Cardboard cartons slide along one side of a lane in a packing cell, pushed sideways with up to 75 N. This is the long rubbing face they touch.

Lengths are from its upstream end:

- It is carried by a steel bar, 19.05 high and 9.525 thick, that ends at 1943. Three Ø12.7 rods hold the bar from behind.
- The bar's front face must lie 6 behind the rubbing face. It has an M6 thread at 70.
- A lead-in butts against the upstream end.
- The next guide begins at 1972. A cap, 4 thick, closes the downstream end and reaches 12 inside.
- No screw head may touch a carton.
- The hall varies from 10 to 30 °C; assembly is at about 20 °C.
- It must be replaceable on site. 40 a year.

Cardboard slides well on HDPE, and it doesn't mark the cartons. But HDPE grows about 0.17 mm per metre and degree. Over 1.9 m and 10 °C that is 3 mm each way, far more than steel, so a strip screwed down along its length would buckle.

I therefore saw it from an extruded profile, 38 x 19, with a T-slot that slides over the bar. The slot has 0.6 of play in height, and its mouth is 13.3, so the rods pass. One countersunk M6 screw, 70 from the upstream end, fixes it, and the rest moves freely. The lead-in's joint stays closed.

The length is 1963. With its cap it ends 5 before the next guide, and inside, the cap has 8 to the bar's end. Both exceed the 3 mm of movement. For replacement, one screw comes out, the next guide is moved aside if it stands in line, and the strip slides off.

CAD program (build123d, mm):

```python
"""Lane strip. x runs outward from the rubbing face, y against the cartons' way, z up; the upstream end lies at y = 1238, the downstream end at y = -725."""

import math
from collections import namedtuple
from build123d import *

X = Vector(1, 0, 0)
CLEARANCE = {3: 3.4, 4: 4.5, 5: 5.5, 6: 6.6, 8: 9, 10: 11, 12: 13.5, 16: 17.5}
SINK_D = 14
TUBE = 101.6
Belt = namedtuple("Belt", "name x top width tail head")  # tail, head: y of the idle and of the driven drum
CARTON = Belt("Carton", 240, 550, 450, 1400, -660)
END_PLATE_SLOTS = (92, 137)
ROLLER_PITCH = 114.3
ROLLER_COUNT = 11
ROLLER_Y = [CARTON.head - ROLLER_PITCH * (k + 1) for k in range(ROLLER_COUNT)]
OUTFEED_Y = (ROLLER_Y[0] + ROLLER_Y[-1]) / 2
GUIDE_ROD_D = 12.7
GUIDE_STRIP, GUIDE_WALL, GUIDE_CARRIER = (38, 19), 6, dict(type="rect", w=19.05, h=9.525)  # the strip slides on its carrier, and grows freely from one screw
GUIDE_PIN = 70
OUTFEED_RODS = [k * ROLLER_PITCH for k in (-4.5, -0.5, 4.35)]
Guide = namedtuple("Guide", "name span rods")  # y of the strip's ends, and of the rods; the lane guide ends before the outfeed's lead-in, so both can be set to one width
OUTFEED_GUIDE = Guide("Outfeed", (-1986, -837), [OUTFEED_Y + y for y in OUTFEED_RODS])
LANE_GUIDE = Guide("Lane", (-725, 1238), (CARTON.head + END_PLATE_SLOTS[1], 250, 1130))
INFEED_GUIDE = Guide("Infeed", (780, 1178), (930, 1130))
Bore = namedtuple("Bore", "at along d depth blind tap tap_depth pitch ream sink", defaults=(False, 0, 0, 0, False, 0))


def drilled(at, along, d, depth, **more):
    return Bore(Vector(at), Vector(along), d, depth, **more)


def drill(holes):
    """Cuts a list of holes into the open part; threads are plain, at the major diameter."""
    tools = []
    for hole in holes:
        r, start = hole.d / 2, Plane(hole.at, z_dir=hole.along)
        rim = [(hole.tap / 2, 0), (hole.tap / 2, hole.tap_depth)] if hole.tap else [(r, 0)]
        if hole.sink:
            rim = [(hole.sink / 2, 0), (r, hole.sink / 2 - r)]
        if hole.tap and hole.blind:
            rim += [(r, hole.tap_depth)]
        if hole.blind or not hole.tap:
            rim += [(r, hole.depth)]
        tip = hole.depth + hole.blind * r / math.tan(math.radians(59))
        section = Face(Wire.make_polygon([(a, 0, b) for a, b in [(0, 0), *rim, (0, tip)]]))
        tools.append(start * Solid.revolve(section, 360, Axis.Z))
    if tools:
        add(tools, mode=Mode.SUBTRACT)


def stock_section(plane, section):
    with BuildSketch(plane) as sketch:
        kind, wall = section["type"], section.get("wall")
        if kind in ("round", "tube"):
            Circle(section["d"] / 2)
        elif kind == "hex":
            RegularPolygon(section["af"] / 2, 6, major_radius=False)
        elif kind == "polygon":
            Polygon(*section["outline"], align=None)
            for void in section["holes"]:
                Polygon(*void, align=None, mode=Mode.SUBTRACT)
        elif "r" in section:
            RectangleRounded(section["w"], section["h"], section["r"])
        else:
            Rectangle(section["w"], section["h"])
        if kind == "tube":
            Circle(section["d"] / 2 - wall, mode=Mode.SUBTRACT)
        if kind == "box":
            RectangleRounded(section["w"] - 2 * wall, section["h"] - 2 * wall, section["r"] - wall, mode=Mode.SUBTRACT)
    return sketch.sketch


Length = namedtuple("Length", "section axis span holes mitres", defaults=((), (0, 0)))


def strip_section():
    """An extrusion with a T-slot for the carrier; the first size runs up, the second outward."""
    (high, deep), slot, mouth, lip = GUIDE_STRIP, GUIDE_CARRIER["w"] / 2 + 0.3, GUIDE_ROD_D / 2 + 0.3, GUIDE_WALL + GUIDE_CARRIER["h"] + 0.4
    upper = [(high / 2 - 2, 0), (high / 2, 2), (high / 2, deep), (mouth, deep), (mouth, lip), (slot, lip), (slot, GUIDE_WALL)]
    return dict(type="polygon", outline=upper + [(-u, v) for u, v in upper[::-1]], holes=[])


def strip_pin(guide):
    return drilled((0, guide.span[1] - GUIDE_PIN, 0), X, CLEARANCE[6], GUIDE_WALL, sink=SINK_D)


OUTFEED_STRIP, LANE_STRIP, INFEED_STRIP = (Length(strip_section(), "Y", g.span, [strip_pin(g)]) for g in (OUTFEED_GUIDE, LANE_GUIDE, INFEED_GUIDE))
cut = LANE_STRIP

plane = {"X": Plane.YZ, "Y": Plane.ZX, "Z": Plane.XY}[cut.axis]
spare = TUBE * any(cut.mitres)
with BuildPart() as piece:
    extrude(stock_section(plane.offset(cut.span[0] - spare), cut.section), cut.span[1] - cut.span[0] + 2 * spare, dir=plane.z_dir)
    if spare:
        for at, mitre, keep in zip(cut.span, cut.mitres, (Keep.TOP, Keep.BOTTOM)):
            split(bisect_by=Plane(plane.z_dir * at, z_dir=plane.z_dir - plane.x_dir * math.tan(math.radians(mitre))), keep=keep)
    drill(cut.holes)

result = piece.part
```
